Six thin control cables enter a substation through the web of its steel skid, close to the ground. A removable part outside the web holds their cable glands.

Requirements, measured from the middle of the cable group:
- Six M20 glands with lock nuts, at 0 and ±82 mm across and ±25 mm up and down.
- The web behind is 10 mm thick and has a 40 mm hole at each gland, for its lock nut and socket.
- Threads M6 in the web at 0 and ±154 mm across, ±70 mm up and down.
- Between the skid's flanges there is 230 mm of height, 106 mm of it below the datum; sideways, 200 mm is free each way.
- Splash water, road salt and wet soil. The part comes off when cables are changed.
- 150 a year.

This is a flat cover that must carry six glands and survive next to the ground. I choose 5052 aluminium, 3 mm thick, laser-cut and powder coated: where a gland nut scratches the coating, it won't bleed rust as steel would.

The gland holes are 20.4 mm, a free fit for the M20 thread, since the lock nuts do the holding. At 336 × 166 mm the plate covers all the 40 mm holes in the web and reaches 13 mm or more past the middle of each screw. That stays inside the 230 mm between the flanges. Six 6.6 mm holes take the M6 screws, three along each long edge. The corners are rounded to 3 mm.

CAD program (CadQuery, mm):

```python
"""Pilot gland plate."""

import cadquery as cq

CLEAR = {3: 3.4, 4: 4.5, 5: 5.5, 6: 6.6, 8: 9, 10: 11, 12: 13.5, 16: 17.5}
GLAND_T = 3
PILOT_GLAND = (1329, 116, 336, 166, [(x, z) for x in (-82, 0, 82) for z in (-25, 25)], 20.4, [(x, z) for x in (-154, 0, 154) for z in (-70, 70)])


def gland_plate(gland):
    _, _, width, height, cables, d, screws = gland
    return (
        cq.Workplane("XZ")
        .rect(width, height)
        .extrude(GLAND_T)
        .edges("|Y")
        .fillet(3)
        .cut(cq.Workplane("XZ").pushPoints(cables).circle(d / 2).extrude(GLAND_T))
        .cut(cq.Workplane("XZ").pushPoints(screws).circle(CLEAR[6] / 2).extrude(GLAND_T))
    )


result = gland_plate(PILOT_GLAND)  # gland holes M20
```
